- Holds up the top of a scrubber's front bumper cover and takes its screw.
- Stands on a 5 mm steel plate, which has an 8 mm locating hole at each place. The plate's top is the datum.
- The cover is 4 mm plastic; its inner face lies 98 mm above the datum.
- Screw: M6 × 16 from above, through a 1.6 mm washer and the cover. It is undone at service.
- Load: 100 N sideways at the top when someone leans on the cover.
- Splashed with dirty water.
- Needed: 1,600 a year.

A round post is the simplest piece that can be found by a hole, welded all round and tapped. It is turned from S235 bar, the same steel as the plate, and powder coated after welding with the thread masked.

A 7.8 mm spigot, 2.5 mm long, drops into the 8 mm hole and sets the position, so the weld only has to hold. The shoulder above it sets the height of 98 mm.

The diameter is 16 mm. At the foot, 100 N × 98 mm on 402 mm³ gives 24 MPa, and the end face offers the plastic a seat 4.5 mm wide round the thread. The screw reaches 16 − 4 − 1.6 = 10.4 mm in; the thread is 12 mm deep, with a further 4 mm of core hole for the tap.

The model, in CadQuery:

```python
"""Bumper pillar."""

import cadquery as cq

WALL = 4
BASE_TOP = 235
PLATE = 5
NOSE_Z = 128
PILLAR_D = 16


def make_pillar(length):
    """A welded pillar with a spigot below and an M6 thread above."""
    pillar = (
        cq.Workplane("XY")
        .circle(PILLAR_D / 2)
        .extrude(length)
        .faces(">Z")
        .edges()
        .chamfer(0.5)
    )
    spigot = (
        cq.Workplane("XY")
        .circle(7.8 / 2)
        .extrude(-2.5)
        .faces("<Z")
        .edges()
        .chamfer(0.5)
    )
    bore = (
        cq.Workplane("XZ")
        .polyline([
            (0, length),
            (6 / 2, length),
            (6 / 2, length - 12),
            (5 / 2, length - 12),
            (5 / 2, length - 16),
            (0, length - 17.5),
        ])
        .close()
        .revolve(360, (0, 0), (0, 1))
    )
    return pillar.union(spigot).cut(bore)


result = make_pillar(BASE_TOP - WALL - NOSE_Z - PLATE)
```
